A hovercraft's air cushion is to be split into a port and a starboard chamber, so that the side that sinks gains pressure. The divider runs along the centreline under a flat hull bottom 46.5 mm above the ground, and must reach within 5 mm of the ground yet yield to bumps. Measured aft from the lift fan's axis, it starts at a cloth slope that leaves the ground at 9.5 mm and climbs aft at 55°. It ends at one that leaves the ground at 693.5 mm and climbs forward at 20°; it is sewn to both. The hull has screw-holding strips 14 mm wide, centred 21 mm to each side. Under them aluminium bars, 8 mm wide and 1.5 mm thick, clamp the cloth with 2.9 mm screws. Air at 400 Pa comes through the hull bottom on the centreline, 80 and 105 mm aft; the chambers hold 315 Pa. Water gets in. Five a year.

An inflated trough seals like a wall and folds like a skirt, so I make the divider from 0.5 mm coated nylon fabric and let the hull's bottom close it. The feed air is 85 Pa above the chambers, which keeps it standing.

Vertical sides, 30 mm apart and joined by a round of 15 mm radius, would take the least width from the cushion, but the air doesn't leave them flat: the section swells to a single arc. Their 109 mm of cloth between the clamp bars, which are 34 mm apart, would then have a radius of 23 mm and hang 40 mm deep. That would leave about 6 mm to the ground, and miss the 5 mm asked for. So I draw the section as an arc from the start, with a radius of 24 mm and a fold of 1 mm radius round the edge of each bar, which keeps it clear of the bars' screw heads. It takes 120 mm of cloth and hangs 43.3 mm below the hems' underside, which leaves 46 - 43.3 = 2.7 mm to the ground. The pull in the cloth is at most 400 Pa × 24 mm = 9.6 N per metre. The cloth bears on the bars' lower edges, so I ask the bars' designer to round these to 0.5 mm.

Each side folds outward into a flat hem under its screw strip, with seven 4.5 mm holes 66 mm apart, and runs 5.5 mm past the screw line. The hems stop short of the sloping cloth at both ends, while the trough itself is cut to those slopes, at 55° and 20°, so that its edges meet them for sewing. An edge that ended there would leave nothing to sew, so each sloping end has a flap 8 to 10 mm wide, which is snipped round the bend, turned in and sewn flat against the slope. Two 5 mm holes in the lowest line, each 34 mm in from an end of the hems, let water out. The cloth is cut flat by laser.

The model, in CadQuery:

```python
"""Keel trunk: the divider. y runs aft and z up from the ground under the lift fan.

It starts at the slope of the cross trunk, a like trough that lies across the hull, and ends at the slope of the bag, the inflated skirt round the hull.
"""

import math
import cadquery as cq

M4_CLEAR = 4.5
DECK_Z, DECK_T = 110, 2
STERN_Y = 690
RIM_W, RIM_T = 16, 15
UNDER_DECK = DECK_Z - DECK_T
RIM_Z = UNDER_DECK - RIM_T
CORE_T = 60
SKIN_T = 1.5
CORE_Z = UNDER_DECK - CORE_T
BOTTOM_Z = CORE_Z - SKIN_T
CLOTH_T, BAG_OUT, SEAM_GAP = 0.5, 12, 0.05  # BAG_OUT: the bag's centre outside the deck's edge
BAG_R = RIM_Z / 2
TUCK_ANGLE, TUCK_R = 20, 10  # where the bag rises to its inner hem
INNER_HEM = 131
HEM_EDGE = 5.5
STRIP_GAP = 1
TRUNK_Z, FOLD_R = 1.5, 1
TRUNK_DRAIN, DRAIN_IN = 5, 34  # DRAIN_IN: from the ends of the hems
FORE_HEM, AFT_HEM, KEEL_HEM = -26, 48, 21  # screw lines
CROSS_TRUNK = (20, (90, FORE_HEM, [-125, -75, -25, 25, 75, 125]), (55, AFT_HEM, [-130, -80, -30, 30, 80, 130]))
KEEL_R, KEEL_SCREWS = 24, [105 + 66 * k for k in range(7)]
INNER_STRIP_W = 8  # of the clamp bars
BAR_EDGE = KEEL_HEM - INNER_STRIP_W / 2  # where the bars let go of the cloth
SEAM_W = 10  # of the flaps that are sewn to the slopes


def rise_to_hem(radius, floor, slope, fold, depth):
    """Cloth that leaves a round, climbs a slope and folds flat under the bottom: the three corners, out from the round's centre and depth inside the outer face."""
    r, fold, a = radius - depth, fold + depth, math.radians(slope)
    hem_z = BOTTOM_Z - CLOTH_T + depth
    rise = (r * math.sin(a), floor + radius - r * math.cos(a))
    knee_z = hem_z - fold * (1 - math.cos(a))
    knee = (rise[0] + (knee_z - rise[1]) / math.tan(a), knee_z)
    return [rise, knee, (knee[0] + fold * math.sin(a), hem_z)]


def bag_line(depth):
    """Corners of the bag's section, depth inside its outer face: outer hem, bulge, rise, tuck, inner hem."""
    r, tuck = BAG_R - depth, [(BAG_OUT - x, z) for x, z in rise_to_hem(BAG_R, 0, TUCK_ANGLE, TUCK_R, depth)]
    return [(-RIM_W, BAG_R + r), (BAG_OUT, BAG_R + r), (BAG_OUT + r, BAG_R), *tuck, (-INNER_HEM - HEM_EDGE, tuck[-1][1])]


def trunk_line(trunk, depth):
    """Corners of a trunk's section, depth inside its outer face: hem, fold, slope, the round's lowest point, slope, fold, hem."""
    radius, *sides = trunk
    halves = [[(math.copysign(x, hem), z) for x, z in rise_to_hem(radius, TRUNK_Z, slope, FOLD_R, depth) + [(abs(hem) + HEM_EDGE, BOTTOM_Z - CLOTH_T + depth)]] for slope, hem, _ in sides]
    return [*halves[0][::-1], (0, TRUNK_Z + depth), *halves[1]]


def foot_of(point, slope):
    """Where a slope through point meets the floor."""
    return point[0] - point[1] / math.tan(math.radians(slope))


BAG_FOOT = foot_of(bag_line(-2 * SEAM_GAP)[3], -TUCK_ANGLE)
HEM_END, FOLD_Z = INNER_HEM + HEM_EDGE + STRIP_GAP, BOTTOM_Z - CLOTH_T - FOLD_R
KEEL_ENDS = [(foot_of(trunk_line(CROSS_TRUNK, -2 * SEAM_GAP)[5], CROSS_TRUNK[2][0]), CROSS_TRUNK[2][0], AFT_HEM + HEM_EDGE + STRIP_GAP), (STERN_Y + BAG_FOOT, TUCK_ANGLE, STERN_Y - HEM_END)]
# Air swells the trough to one arc, which runs smoothly into a fold round each bar's edge
ROUND_Z = FOLD_Z - math.sqrt((KEEL_R + FOLD_R) ** 2 - BAR_EDGE**2)  # the arc's centre
KEEL_Z = ROUND_Z - KEEL_R  # the arc's lowest point


def keel_line(depth):
    """Corners of the keel trunk's section, depth inside its outer face: hem, fold, arc, the arc's lowest point, arc, fold, hem."""
    hem_z, share = BOTTOM_Z - CLOTH_T + depth, (KEEL_R - depth) / (KEEL_R + FOLD_R)
    half = [(BAR_EDGE * share, ROUND_Z + (FOLD_Z - ROUND_Z) * share), (BAR_EDGE, hem_z), (KEEL_HEM + HEM_EDGE, hem_z)]
    return [*[(-x, z) for x, z in half[::-1]], (0, KEEL_Z + depth), *half]


def side_prism(points):
    """A side view, as (y, z) corners, carried across the whole width of the trunk."""
    return cq.Workplane("YZ").polyline(points).close().extrude(2 * KEEL_R, both=True)


def seam_flap(way, foot, slope):
    """Cloth that is turned in from the arc, flat against a slope; it is open at the top."""
    inside, a = KEEL_R - CLOTH_T, math.radians(slope)
    section = cq.Workplane("XZ", origin=(0, 0, ROUND_Z))
    opening = section.polyline([(0, 0), (KEEL_R, KEEL_R), (-KEEL_R, KEEL_R)]).close().extrude(-STERN_Y)
    top, thick = foot - way * FOLD_Z / math.tan(a), way * CLOTH_T / math.sin(a)
    layer = side_prism([(foot, 0), (top, FOLD_Z), (top - thick, FOLD_Z), (foot - thick, 0)])
    return (
        section.circle(KEEL_R - CLOTH_T / 2)  # ends within the trough's cloth
        .ellipse(inside - SEAM_W, inside - SEAM_W * math.sin(a))
        .extrude(-STERN_Y)
        .cut(opening)
        .intersect(layer)
    )


outer, inner = keel_line(0), keel_line(CLOTH_T)
cloth = (
    cq.Workplane("XZ")
    .moveTo(*outer[0])
    .lineTo(*outer[1])
    .tangentArcPoint(outer[2], relative=False)
    .threePointArc(outer[3], outer[4])
    .tangentArcPoint(outer[5], relative=False)
    .lineTo(*outer[6])
    .lineTo(*inner[6])
    .lineTo(*inner[5])
    .tangentArcPoint(inner[4], relative=False)
    .threePointArc(inner[3], inner[2])
    .tangentArcPoint(inner[1], relative=False)
    .lineTo(*inner[0])
    .close()
    .extrude(-STERN_Y)
)

# Slopes at both ends, and hems that stop short of them
ends = []
for way, (foot, slope, hem_end) in zip((-1, 1), KEEL_ENDS):
    top = foot - way * FOLD_Z / math.tan(math.radians(slope))
    ends.append([(foot, 0), (top, FOLD_Z), (hem_end, FOLD_Z), (hem_end, UNDER_DECK)])
cloth = cloth.intersect(side_prism(ends[0] + ends[1][::-1]))

for way, (foot, slope, _) in zip((-1, 1), KEEL_ENDS):
    cloth = cloth.union(seam_flap(way, foot, slope))

screws = (
    cq.Workplane("XY", origin=(0, 0, BOTTOM_Z))
    .pushPoints([(side * KEEL_HEM, s) for side in (-1, 1) for s in KEEL_SCREWS])
    .circle(M4_CLEAR / 2)
    .extrude(2 * CLOTH_T, both=True)
)
drains = (
    cq.Workplane("XY", origin=(0, 0, KEEL_Z))
    .pushPoints([(0, hem_end - way * DRAIN_IN) for way, (_, _, hem_end) in zip((-1, 1), KEEL_ENDS)])
    .circle(TRUNK_DRAIN / 2)
    .extrude(2 * CLOTH_T, both=True)
)

result = cloth.cut(screws).cut(drains)
```
